- One of two pointers that mark off a count of holes on a dividing plate, so the user need not count again.
- Lies on the plate and turns about a boss 20.96 in diameter. Heights are from the plate's face.
- The second pointer turns on top: its ring is 36 in diameter and fills heights 2.5 to 5.
- An M3 x 5 screw with a 9 x 0.8 washer locks the two at any spread. The washer must press on the upper ring.
- Hole circles: radii 26 to 46. The crank's pin, 2.96 in diameter, touches the pointer's edge. From height 2 it widens, to 8.5 at height 9.
- The lifted pin passes at height 6.5.
- Finger loads only; oily hands and chips. 1,500 a year.

Finger loads allow plain S235, milled from flat and blackened.

The ring takes the lower half of the shared height: 2.5 mm thick, 36 mm outside, with a 21.3 mm bore that turns easily on the boss. The blade is 9 mm wide and reaches 47 mm, past the centre of the outermost holes. Its working edge is radial, so it reads the same on every circle.

That edge has a 45 degree bevel, 2.4 mm deep, from 21 mm radius outward. It keeps the upper half of the blade off the pin's widening cone. The cone starts at height 2 and the bevel at 2.4, so the edge meets the cone there and stops 0.16 mm short of the straight pin: too little to mistake a hole.

The blade is 4.8 mm thick, 0.2 mm lower than the upper ring's top. The washer therefore lands on the ring first and clamps it. The screw hole lies 21.2 mm from the centre, where the washer overlaps the ring by 1.3 mm. A step with 0.3 mm clearance lets the upper ring turn past the blade.

The part in build123d (millimetres):

```python
"""Lower sector arm."""

from math import sqrt
from build123d import *

RING_D, RING_BORE, RING_T, RING_GAP = 36, 21.3, 2.5, 0.3
BLADE_W, BLADE_R, BLADE_T, BLADE_BEVEL, BEVEL_FROM = 9, 47, 4.8, 2.4, 21
SECTOR_SCREW = (20.5, 5.5)
UP = (Align.CENTER, Align.CENTER, Align.MIN)
DOWN = (Align.CENTER, Align.CENTER, Align.MAX)
CUT = Mode.SUBTRACT


def rounds(start, *steps, mode=Mode.ADD):
    """Cylinders along z, end to end; each step is (diameter, where it ends)."""
    for d, end in steps:
        with Locations((0, 0, (start + end) / 2)):
            Cylinder(d / 2, abs(end - start), mode=mode)
        start = end


def sector_arm(side, ring_z, thick):
    """A ring of half height and a blade along x, whose bevelled edge is radial."""
    with BuildPart() as arm:
        with Locations((BLADE_R / 2, side * BLADE_W / 2)):
            Box(BLADE_R, BLADE_W, thick, align=UP)
        with Locations((BEVEL_FROM + BLADE_R / 2, 0, thick)):
            Box(BLADE_R, BLADE_BEVEL * sqrt(2), BLADE_BEVEL * sqrt(2), rotation=(45, 0, 0), mode=CUT)
        with Locations((BEVEL_FROM, 0, thick)):
            Cone(0, BLADE_BEVEL, BLADE_BEVEL, align=DOWN, mode=CUT)
        rounds(ring_z, (RING_D, ring_z + RING_T))
        rounds(RING_T - ring_z, (RING_D + 2 * RING_GAP, 2 * RING_T - ring_z), mode=CUT)
        Hole(RING_BORE / 2)
    return arm.part


with BuildPart() as arm:
    add(sector_arm(1, 0, BLADE_T))
    with Locations(SECTOR_SCREW):
        Hole(3 / 2)

result = arm.part
```
